Our shuttle's two driven wheels need a tread that grips a smooth warehouse floor and leaves no marks; 200 a year.

The aluminium hub is finished before the tread goes on. Its rim is 146 mm in diameter and 50 mm wide, with a knurled band in the middle, 20 mm wide at its foot and 1.5 mm high. The rim comes blasted and primed. Measured from the hub's axis, the floor is 80 mm away.

Each wheel carries 400 N, and up to 633 N over a bump. The drive's peak torque is 57 N m in either direction. The vehicle turns on the spot, so the tread also scrubs sideways. It must not creep on the rim.

Creep is the risk, so the tread is moulded straight onto the rim instead of being stretched over it. The material is TPU of 92 Shore A. At 57 N m the wheel would push on the floor with 57/0.080 = 710 N. That is more than its load, even over a bump, so it slips first and 710 N is an upper limit. So thin a tread passes the push to the rim at the contact patch, not all round: under 633 N the patch is an oval of roughly 30 mm by 15 mm, or 350 mm², so the bond there sees a mean shear of 710/350 = 2 MPa at most. A sound bond of polyurethane on blasted and primed aluminium holds some 5 MPa or more. The band and its knurl lock the tread sideways and round as well.

The outside is 160 mm at the middle and 158 mm at the edges. This crown keeps the load near the middle when the wheel scrubs, and the largest diameter is where the mould parts. The tread is between 5.4 mm thick, over the band, and 6.8 mm, beside it, nearly even, which helps it to cool evenly. Outer edges are rounded by 2 mm.

The part in OpenSCAD (millimetres):

```openscad
// Tyre. A crowned polyurethane tread of 92 Shore A, moulded on the blasted and primed rim of the hub.

$fn = 96;

WHEEL_D = 160;
WHEEL_W = 50;
HUB_D = 146;
CROWN = 1;
HUB_BAND = [20, 1.5];                                 // the knurled band on the rim: width, height
EDGE_R = 2;

eps = 0.01;
r = WHEEL_D / 2;
crown_r = (pow(WHEEL_W / 2, 2) + pow(CROWN, 2)) / (2 * CROWN);
crown_angle = asin(WHEEL_W / 2 / crown_r);
crown_steps = 24;


// The hub's rim, whose raised and knurled band keys the tread sideways and round.
module rim_section() {
    width = HUB_BAND[0];
    height = HUB_BAND[1];
    hub_r = HUB_D / 2;
    start = (WHEEL_W - width) / 2;
    end = (WHEEL_W + width) / 2;
    polygon([
        [-eps, -eps], [hub_r, -eps],
        [hub_r, start], [hub_r + height, start + height],
        [hub_r + height, end - height], [hub_r, end],
        [hub_r, WHEEL_W + eps], [-eps, WHEEL_W + eps]
    ]);
}


// The crowned disc, with its outer edges rounded.
module crowned_section() {
    offset(r = EDGE_R) offset(delta = -EDGE_R)
        polygon([
            [0, 0],
            for (i = [0 : crown_steps])
                let (a = crown_angle * (2 * i / crown_steps - 1))
                [r - crown_r + crown_r * cos(a), WHEEL_W / 2 + crown_r * sin(a)],
            [0, WHEEL_W]
        ]);
}


rotate_extrude($fn = 360)
    difference() {
        crowned_section();
        rim_section();
    }
```
